A robotic pool cleaner climbs walls with little weight under water. This part pulls it off its straight line there, by lifting on one side only.

Datum: x to the right from the middle, y forward, z up from the floor, in mm.
- Lift at least 2 N under water, acting at least 60 mm right of the middle.
- It is held by a hollow post of the body at x 40, y −136.5. The post is 13.0 across at its top, z 257, and widens downward to 14.4 at z 191. The part goes on from above and must stay put without other means.
- Free room: x from 25, y −151 to −84, z 190 to 257. The side wall's inside runs from x 97 at the rear to 112 at the front.
- A duct 64 across stands at x 0, y −86.
- Pool water up to 35 °C and 3 m deep, for years.
- 60,000 a year.

Lift needs volume and low density, so I take closed-cell foam of about 60 g a litre, foamed to shape in a shut mould. It can't fill with water as a hollow moulding with a leaking seam could.

The outline follows the room: six corners, from x 28 to 107 and y −149 to −86, rounded by 8 mm. It is 65 mm high, with 1 degree of draft. That gives about 0.26 litres, so 0.26 × (1 − 0.06) × 9.81 = 2.4 N. The middle of the volume lies about 67 mm right of centre, as most of the block reaches out toward the side wall.

One hole takes the post. It has the post's own taper and is 0.6 mm smaller all the way down, so the foam grips over its full height. No screw or glue is needed.

CAD program (CadQuery, mm):

```python
"""Skew float. Closed-cell foam, pushed onto the right rear post of the lower body."""

import math
import cadquery as cq

WALL = 2.5  # shells, lid and covers
DRAFT = 1  # degrees, wherever the shape gives none
DECK_Z = 105
POSTS = ((40, -136.5, 257), (90, 122, 233))  # x, y, and z where the shells are screwed together
WELL_D, WELL_DRAFT = 8, 0.6
SKEW_FLOAT, SKEW_Z, FLOAT_GRIP = ((28, -149), (92, -149), (102, -118), (107, -86), (44, -86), (28, -116)), (191, 256), 0.6  # off centre: it skews the path on walls


def tan(degrees):
    return math.tan(math.radians(degrees))


def outline(points, radius):
    return cq.Sketch().polygon([*points, points[0]]).vertices().fillet(radius)


def well(x, y, z, inset):
    """A screw well under a post of the lower body."""
    radius = WELL_D / 2 + inset
    length = z - DECK_Z + 10
    return (
        cq.Workplane("XZ", origin=(x, y, z - WALL + inset))
        .polyline([(0, 0), (radius, 0), (radius + length * tan(WELL_DRAFT), -length), (0, -length)])
        .close()
        .revolve(360, (0, 0, 0), (0, 1, 0))
    )


low, high = SKEW_Z
result = (
    cq.Workplane("XY", origin=(0, 0, low))
    .placeSketch(outline(SKEW_FLOAT, 8))
    .extrude(high - low, taper=DRAFT)
    .cut(well(*POSTS[0], WALL - FLOAT_GRIP / 2))
)
```
